Please design the sounding wall of a hanging bell, open at the bottom. All heights are below the top of the cap that carries it. The cap's skirt slopes 28° from the axis; its inside face runs from radius 68.2 at 25 mm to radius 74.3 at 36.4 mm. Below that its rim turns under, with a 2.5 mm inside radius, and ends at radius 73.9 at 39.4 mm.

A wooden clapper, about 24 mm thick near the mouth, swings inside from pivots at 65 mm one way and 25.7 mm the other. It must hit the mouth's edge first, after 15 to 25° each way, and its tip, at 273.8 mm, must stand at least 50 mm clear below.

Stay under 200 mm across and 1.3 kg. People may pull down on it with 110 N, bare-handed. It gets tuned by ear when finished, lives outdoors, and first goes through a kiln that melts brass. We need 600 a year, without press tools.

The wall must ring, stay under 1.3 kg and be shaped by hand, so I use soft DC01 sheet, 1.5 mm thick: about 1.1 kg at 164 mm across. It is cut flat and rolled to a tube.

The seam will pass through the kiln, where braze remelts. One edge is therefore notched into nine tongues, lying outside and inside the plain edge in turn, the outer ones dovetailed at 15°. The edges are thinned to half over an 8 mm lap, and brazed before the tube is shaped.

The top edge follows the cap's slope for 8 mm, with a bead just below, which is beaten out over the turned-under rim. That carries the pull even before firing.

The mouth lies 208 mm below the cap's top, so the clapper stands 65 mm out. The lip turns in to a 141 mm opening and is curled to a 3 mm radius, for the clapper and for fingers. A dent about 3 mm deep, 28 mm above the mouth, is the place to tune.

The model, in FreeCAD:

```python
"""Body. Origin on the axis, level with the top edge."""

import FreeCAD as App
import Part
from FreeCAD import Vector
from math import copysign, cos, radians, sin, tan

SHEET = 1.5  # cap and body
BRAZE_GAP = 0.1
CROWN, DOME, KNEE, SKIRT = 20, (75, -24), (40, -38), 13
RIM = (4, -73)  # it turns under, and the body hangs on it
LAP = 8  # under the cap's skirt, and along the side seam at the back
LOCK = [(RIM[0] - SHEET, RIM[1]), (SHEET, 87)]  # a bead, beaten out into the cap's rim, and the neck under it
SHOULDER, BELLY, WAIST, LIP = (8, -34), (620, -8), 60, (22, -45)
CURL = (3, -170)  # the lip's edge is rolled in, so that clapper and fingers meet a round
CRAMPS, NOTCH_W = 9, 1.5  # the plain edge weaves through the notches
DOVETAIL = 15  # degrees: the outer cramps widen toward their tips, and key into the plain edge
DENT_DOWN, DENT_DEPTH, DENT_FLATTER, DENT_TURN = 151, 3.5, 6, 15
DENT_R, DENT_ABOVE, DENT_BELOW, DENT_BLEND = 8, 12, 22, 10  # the flanks in degrees


def polar(distance, angle):
    """A step of some length in a direction given in degrees."""
    return Vector(distance * cos(radians(angle)), 0, distance * sin(radians(angle)))


def course(start, way, steps, depth=0):
    """A smooth line of straights and arcs, or its parallel at some depth to the right."""
    at, edges = start + polar(depth, way - 90), []
    for step in steps:
        if isinstance(step, tuple):
            radius, turn = step[0] + copysign(depth, step[1]), step[1]
            inward = way + copysign(90, turn)
            centre = at + polar(radius, inward)
            middle = centre - polar(radius, inward + turn / 2)
            end = centre - polar(radius, inward + turn)
            edges.append(Part.Arc(at, middle, end).toShape())
            way += turn
        else:
            end = at + polar(step, way)
            edges.append(Part.makeLine(at, end))
        at = end
    return edges


def start_point(edges):
    """Where a course begins."""
    return edges[0].Vertexes[0].Point


def end_point(edges):
    """Where a course ends."""
    return edges[-1].Vertexes[-1].Point


def point_along(edges, distance):
    """The point of a course at some length from its start."""
    for edge in edges:
        if distance <= edge.Length:
            return edge.valueAt(edge.getParameterByLength(distance))
        distance -= edge.Length
    return end_point(edges)


CRAMP_FLARE = LAP * tan(radians(DOVETAIL))
CAP_LINE = course(Vector(0, 0, 0), 0, [CROWN, DOME, KNEE, SKIRT])
SKIRT_WAY = DOME[1] + KNEE[1]
BODY_TOP = end_point(CAP_LINE) + polar(SHEET, SKIRT_WAY - 90) - polar(LAP, SKIRT_WAY)
BODY_COURSE = (Vector(BODY_TOP.x, 0, 0), SKIRT_WAY, [LAP, *LOCK, SHOULDER, BELLY, WAIST, LIP, CURL])
BODY_LINE = course(*BODY_COURSE)
BODY_LENGTH = sum(edge.Length for edge in BODY_LINE)
BODY_R = Part.Wire(BODY_LINE).BoundBox.XMax


def turned(section):
    """A section revolved about the body's axis."""
    return section.revolve(Vector(0, 0, 0), Vector(0, 0, 1), 360)


def band(outer, inner):
    """The section of the body's sheet between two depths from its outside."""
    a, b = (course(*BODY_COURSE, depth) for depth in (outer, inner))
    foot = Part.makeLine(end_point(a), end_point(b))
    top = Part.makeLine(start_point(b), start_point(a))
    return Part.Face(Part.Wire([*a, foot, *reversed(b), top]))


def dent(inward):
    """What the tuning dent takes out of a round wall that lies so far in from the body's outside."""
    floor = Vector(BODY_R + DENT_FLATTER - DENT_DEPTH - inward, 0, -DENT_DOWN)
    radius, turn = DENT_R + inward, DENT_ABOVE + DENT_BELOW
    flank = WAIST - radius * tan(radians(turn / 2))
    above = floor + polar(WAIST, 90 - DENT_ABOVE)
    vee = course(above, -90 - DENT_ABOVE, [flank, (radius, turn), flank])
    vee.append(Part.makeLine(end_point(vee), start_point(vee)))
    ring = turned(Part.Face(Part.Wire(vee)))
    return ring.translated(Vector(DENT_FLATTER, 0, 0)).rotated(Vector(0, 0, 0), Vector(0, 0, 1), DENT_TURN + 90)


def seam(side):
    """The seam's gap on the wall's outside (1) or inside (-1): round the cramps that lie there, and along the plain
    edge between them."""
    corners = [(side * LAP / 2, LAP)]
    for i in range(1, CRAMPS):
        z, way = point_along(BODY_LINE, BODY_LENGTH * i / CRAMPS).z, (-1) ** i
        corners += [(end * LAP / 2, z + way * (end * CRAMP_FLARE - side * NOTCH_W) / 2) for end in (-side * way, side * way)]
    clear = BODY_R + SHEET  # the outline closes outside the body
    corners += [(corners[-1][0], -BODY_LENGTH), (clear, -BODY_LENGTH), (clear, LAP)]
    outline = Part.Face(Part.makePolygon([Vector(x, 0, z) for x, z in corners + corners[:1]]))
    return outline.makeOffset2D(BRAZE_GAP).cut(outline).extrude(Vector(0, clear, 0))


core = Part.makeCylinder(BODY_R - SHEET / 2, WAIST, Vector(0, 0, -DENT_DOWN - WAIST / 2))
body = turned(band(0, SHEET)).fuse(dent(SHEET).common(core)).cut(dent(0))
dent_edges = [edge for edge in body.Edges if isinstance(edge.Curve, Part.BSplineCurve)]
body = body.makeFillet(DENT_BLEND, dent_edges)

# the seam's two edges are thinned to half, cramped together and brazed
for half, side in ((band(0, SHEET / 2), 1), (band(SHEET / 2, SHEET), -1)):
    body = body.cut(seam(side).common(turned(half)))

result = body
Part.show(result)
```
